The belt tensioners of a palletizing robot each have a wheel turning on a fixed pin in a fork. A ring on either side keeps the wheel in the middle.

Requirements:
- Pin diameter 19.98 mm.
- Fork cheeks 42 mm apart inside.
- The wheel's ball bearing has an inner ring 20.6 mm wide, with a shoulder of 28 mm diameter. Everything outside that shoulder turns.
- The wheel may float sideways by 0.3 mm at most, yet the stack must slip into the fork by hand.
- Belt pull goes through the pin; the ring sees only light side force.
- 720 a year.

The fork leaves 42 - 20.6 = 21.4 mm for two rings. At 10.6 mm each they leave 0.2 mm of float, so the wheel drops in without force and stays inside the 0.3 mm allowed.

The outside diameter is 25 mm. That is 3 mm less than the bearing's inner shoulder, so the ring can't rub on anything that turns. The bore is 20.25 mm, an easy slide over the pin, since the pin and not the ring locates the bearing.

Side force is light, so plain S235 will do, zinc plated. The ring is drilled and parted from bar and then faced. Length is the only size that matters, and facing sets it. A 0.3 mm chamfer breaks one outer edge.

CAD program (CadQuery, mm):

```python
"""Idler spacer."""

import cadquery as cq

SHAFT_D = 20
IDLER_SPACER_D = 25
IDLER_SPACER_L = 10.6


def spacer(d, bore, length):
    return (
        cq.Workplane("XY")
        .circle(d / 2)
        .extrude(length)
        .faces(">Z")
        .edges()
        .chamfer(0.3)
        .cut(cq.Workplane("XY").circle(bore / 2).extrude(length))
    )


result = spacer(IDLER_SPACER_D, SHAFT_D + 0.25, IDLER_SPACER_L)
```
